- The piece that the hand holds on a crank of 180 mm radius, turned for minutes on end at about 65 turns a minute.
- It must turn freely on a fixed steel axle, 11 mm in diameter.
- Along the axle it has 87 mm, from the face of the crank's eye (21 mm across) to the underside of the axle's head (18 mm across).
- The hand presses with about 20 N in steady work, and up to 150 N at starting.
- Hands are often wet with milk or water, and nobody will oil the axle.
- 1,500 a year.

Wet hands and long turning call for a surface that isn't cold or slippery, so I choose beech, turned with the grain along the axis and stained. The load is small: 150 N over 86 × 11 mm is 0.16 MPa, and wood can run dry on steel at this speed.

Damp is the real problem. Beech can move by some 4% across the grain, about 0.5 mm on this bore. The bore is therefore 12 mm, 1 mm over the axle, so a swollen grip still turns. Its length is 86 mm, which leaves 1 mm of end play.

The outside swells to 24 mm in the middle, narrows to 22 on either side, and flares to 24 again at the outer end, which keeps the hand from sliding off. The thinnest wall between the rounded ends is 5 mm. Both ends are rounded down to 18 mm.

CAD program (FreeCAD, mm):

```python
"""Grip."""

import math

import FreeCAD as App
import Part
from FreeCAD import Vector

GRIP_LENGTH = 86
AXLE_D = 11


def radius_arc(start, end, radius):
    """Minor arc in the XZ plane, bulging left of its travel if radius > 0, else right."""
    chord = end - start
    sag = abs(radius) - math.sqrt(radius**2 - (chord.Length / 2) ** 2)
    left = chord.cross(Vector(0, 1, 0)).normalize()
    middle = (start + end) * 0.5 + left * math.copysign(sag, radius)
    return Part.Arc(start, middle, end).toShape()


r, end = AXLE_D / 2 + 0.5, GRIP_LENGTH

bore = Part.makePolygon(
    [Vector(9, 0, end), Vector(r, 0, end), Vector(r, 0, 0), Vector(9, 0, 0)]
)
outside = [
    radius_arc(Vector(9, 0, 0), Vector(11.5, 0, 3), -3.2),
    radius_arc(Vector(11.5, 0, 3), Vector(11, 0, 18), -60),
    radius_arc(Vector(11, 0, 18), Vector(11, 0, 68), -330),
    radius_arc(Vector(11, 0, 68), Vector(12, 0, end - 3), 120),
    radius_arc(Vector(12, 0, end - 3), Vector(9, 0, end), -3.1),
]
profile = Part.Face(Part.Wire(bore.Edges + outside))
grip = profile.revolve(Vector(0, 0, 0), Vector(0, 0, 1), 360)

result = grip
Part.show(result)
```
